- Job: closes the front of an equipment bay that overhangs the rear of a loader's track, and keeps out sand and stones thrown by the track.
- Datum: the top of the bay's floor.
- Below it meets the floor; above, the underside of a top frame 401 mm higher.
- At its sides it meets a hull plate and an outer frame, 177 mm apart and parallel.
- The bay's front edge leans forward by 30° from upright, as the outer frame's edge does.
- The track runs ahead of the wall and comes within about 30 mm when the hull tilts.
- It carries no working load, but the joint must be tight all round.
- 80 a year.

This is a plain rectangle, 177 × 460.7 mm, laser-cut from 4 mm S355 and welded along all four edges. With no flange or bend, one blank serves both sides of the machine.

The length follows from the lean. A square-cut plate tilted by 30° stands 460.7 × cos 30° + 4 × sin 30° = 401 mm high, so its lower front edge touches the floor just as its upper rear edge touches the top frame. Mitred ends would fit closer but need a bevel cut. The square ends leave a wedge that opens to only 2 mm, and the weld fills it.

The wall is flat and has no holes. Nothing stands forward toward the track, and every cable has to enter the bay elsewhere.

CAD program (CadQuery, mm):

```python
"""Wing wall, drawn flat: its lower front edge lies on the x axis, y runs up the wall and z points into the bay."""

import math
import cadquery as cq

HULL_IN, HULL_T = 298, 12
HULL_OUT = HULL_IN + HULL_T
FLOOR_Z = 150
FLOOR_T = 8
FLOOR_TOP = FLOOR_Z + FLOOR_T
DECK_T = 4
HALF_W = 500
PANEL_T = 3
LID_Z = 567
SLANT = 30
LID_GAP = 2
TOP_T = 6
RAIL_T = 8
RAIL_INSET = PANEL_T + LID_GAP
TOP_Z = LID_Z - LID_GAP - TOP_T
RAIL_IN = HALF_W - RAIL_INSET - RAIL_T
WING_L = (TOP_Z - FLOOR_TOP - DECK_T * math.sin(math.radians(SLANT))) / math.cos(math.radians(SLANT))

result = cq.Workplane("XY").box(RAIL_IN - HULL_OUT, WING_L, DECK_T, centered=(True, False, False))
```
